- Pivot where two arms of a scissor lifting table cross.
- Datum: outer face of the outer arm's hub, measured inward along the axis.
- Hubs: two, each 109 mm long, with 1 mm between them; the second ends at 219 mm.
- Each hub holds two dry-running bushes, bore 40 mm, 40 mm long, set 1 mm in from the hub's ends.
- Motion: the arms swing about 100° against each other, in some 18 s.
- Force: up to 80 kN across the pin, passed from one hub to the other.
- It goes in from outside and must come out for service; only a thin retainer fits at the inner end.
- Dust, no greasing.
- 120 a year.

The force crosses from one hub to the other between the two middle bushes, whose centres are 43 mm apart. With both hubs holding the pin straight, the moment is 80 kN × 43 mm / 2 = 1,720 N m. On a 40 mm pin that is 274 MPa, more than S235 could bear, so I choose 42CrMo4.

It is turned from bar, then hardened and ground, because the bushes run dry and need a hard, smooth surface. The shank is 39.96 mm for a free fit.

A head of 52 mm diameter and 6 mm thickness stops against the outer hub. At the other end a groove, 37.5 mm at its root, takes a standard circlip, 1.75 mm thick, with 0.9 mm of end play. The shank runs 8 mm past the hubs, which leaves 5 mm of steel behind the groove. Chamfers of 1 mm help it past the four bushes.

The part in FreeCAD (millimetres):

```python
"""Centre pin, along z from the head's outer face at z = 0; the outer hub's face, the brief's datum, is at z = 6."""

import FreeCAD as App
import Part
from FreeCAD import Vector


def stepped(*steps, edge=1):
    """The (radius, z) contour of diameters that follow each other from z = 0, each as (d, z of its end); a negative edge chamfers a bore."""
    points, z = [], 0
    for d, end in steps:
        points += [(d / 2, z), (d / 2, end)]
        z = end
    first, last = points[0][0], points[-1][0]
    return [(first - edge, 0), (first, abs(edge)), *points[1:-1], (last, z - abs(edge)), (last - edge, z)]


FINGER_GAP = 30  # EN 1570-1: between the scissor arms
ARM_W = 80
BOSS_L = ARM_W + FINGER_GAP - 1
WHEEL_W = 58
PIN_D = 40
PIN_PLAY = 0.04
PINS = {"centre": (PIN_D, 2 * BOSS_L + 1), "wheel": (PIN_D, BOSS_L + WHEEL_W + 0.5)}  # diameter, grip
CIRCLIPS = {40: (37.5, 1.85)}  # DIN 471 groove: diameter, width
PIN_HEAD, PIN_FLOAT = 6, 0.8


def turned(outside):
    points = [Vector(r, 0, z) for r, z in [(0, 0), *outside, (0, outside[-1][1])]]
    profile = Part.Face(Part.makePolygon(points + points[:1]))
    return profile.revolve(Vector(0, 0, 0), Vector(0, 0, 1), 360)


def groove(piece, d, z, width):
    base = Vector(0, 0, z)
    ring = Part.makeCylinder(d, width, base).cut(Part.makeCylinder(d / 2, width, base))
    return piece.cut(ring)


def pin_contour(kind):
    """A headed pin's outside, and the groove for its circlip."""
    d, grip = PINS[kind]
    root, width = CIRCLIPS[d]
    return stepped((d + 12, PIN_HEAD), (d - PIN_PLAY, PIN_HEAD + grip + 8)), (root, PIN_HEAD + grip + PIN_FLOAT, width)


kind = "centre"

outside, recess = pin_contour(kind)
piece = turned(outside)

result = groove(piece, *recess)
Part.show(result)
```
